We need a housing for the hand controls of a lift truck's cab, 20 a year. It stands on a steel shelf; x is measured from its middle and z from the shelf.

It holds two M16 joysticks, upright at x = ±105 mm with their base at z = 240 mm, each 56 mm wide. An M16 selector switch sits at x = −213, z = 217 mm, leaning 37° outward to the left. All three are held by nuts from inside, and a fitter must be able to reach these.

Four 4.2 mm tapping screws come up through the shelf at x = ±85 mm, 40 mm either side of the centre line. Cables enter under the joysticks.

A steering disc of 150 mm diameter turns beside it, centred at x = −345 mm, its top at z = 84 mm. Operators rest their hands on the housing, so no sharp edges.

A hollow, rounded body at 20 a year suits rotational moulding: the mould is cheap and no core is needed. I use HDPE with a 5 mm wall, parted between front and back.

The body is 560 mm wide and up to 250 mm deep. Its top is cut flat at 240 mm for the joysticks, and a second flat leans 37° for the selector. The ends taper and rise from the shelf, so the left one passes over the steering disc. Top and bottom flats have 12 mm edge radii; the selector's flat meets the body shallowly.

Moulding leaves it closed, so all openings are drilled. The controls get 17.5 mm holes. Under each joystick a 40 mm hole passes the cable, and a socket for the nut. The selector's axis meets the floor off to one side, so an 89 mm opening at x = −27 mm lets a socket on an extension go straight up to its nut. The tapping screws bite in 3.2 mm holes.

CAD program (CadQuery, mm):

```python
"""Console."""

import math
import cadquery as cq

SIDES = (-1, 1)
CLEAR = {3: 3.4, 4: 4.5, 5: 5.5, 6: 6.6, 8: 9, 10: 11, 12: 13.5, 16: 17.5, 20: 22}
CONSOLE_H = 240
CONSOLE_WALL = 5
CONSOLE_R = 12
JOYSTICK_X = 105
CONSOLE_SCREWS, CONSOLE_WAY_D = [(x, y) for x in (-85, 85) for y in (-40, 40)], 40
CONSOLE_HATCH_X, CONSOLE_HATCH_D = -27, 89  # a socket on an extension goes straight up the selector's axis; the shelf closes it
CONSOLE_ROWS = [(0, 125, 124, 150), (70, 124, 124, 149), (130, 118, 127, 139), (185, 102, 134, 108), (230, 76, 140, 68), (262, 46, 144, 34), (280, 14, 146, 10)]  # x, half depth, middle, half height
SELECTOR_AT, SELECTOR_LEAN = (-213, 217), 37  # x, z on the console


def selector_seat():
    return cq.Workplane(cq.Plane(cq.Location((SELECTOR_AT[0], 0, SELECTOR_AT[1]), (0, -SELECTOR_LEAN, 0))))


def console_body(wall):
    """The outside of the console, or the face that lies a wall's thickness inside it."""
    rows = [(-x, *rest) for x, *rest in reversed(CONSOLE_ROWS[1:])] + CONSOLE_ROWS
    sections = []
    for before, (x, depth, centre, high), after in zip([rows[0], *rows], rows, [*rows[1:], rows[-1]]):
        slope = math.atan2(before[1] + before[3] - after[1] - after[3], 2 * (after[0] - before[0]))
        sections.append(
            cq.Wire.makeEllipse(
                depth - wall * math.cos(slope),
                high - wall * math.cos(slope),
                cq.Vector(x - wall * math.sin(slope), 0, centre),
                cq.Vector(1, 0, 0),
                cq.Vector(0, 1, 0),
            )
        )
    slab = cq.Workplane("XY", origin=(0, 0, wall)).box(600, 300, CONSOLE_H - 2 * wall, centered=(True, True, False))
    above_seat = selector_seat().workplane(offset=-wall).box(400, 400, 200, centered=(True, True, False))
    return (
        cq.Workplane(obj=cq.Solid.makeLoft(sections))
        .intersect(slab)
        .faces("|Z")
        .edges()
        .fillet(CONSOLE_R - wall)
        .cut(above_seat)
    )


floor = cq.Workplane("XY")
top = cq.Workplane("XY", origin=(0, 0, CONSOLE_H))
joysticks = [(s * JOYSTICK_X, 0) for s in SIDES]

result = (
    console_body(0)
    .cut(console_body(CONSOLE_WALL))
    .cut(floor.pushPoints(CONSOLE_SCREWS).circle(3.2 / 2).extrude(CONSOLE_WALL))
    .cut(floor.pushPoints(joysticks).circle(CONSOLE_WAY_D / 2).extrude(CONSOLE_WALL))
    .cut(floor.center(CONSOLE_HATCH_X, 0).circle(CONSOLE_HATCH_D / 2).extrude(CONSOLE_WALL))
    .cut(top.pushPoints(joysticks).circle(CLEAR[16] / 2).extrude(-CONSOLE_WALL))
    .cut(selector_seat().circle(CLEAR[16] / 2).extrude(-CONSOLE_WALL))
)
```
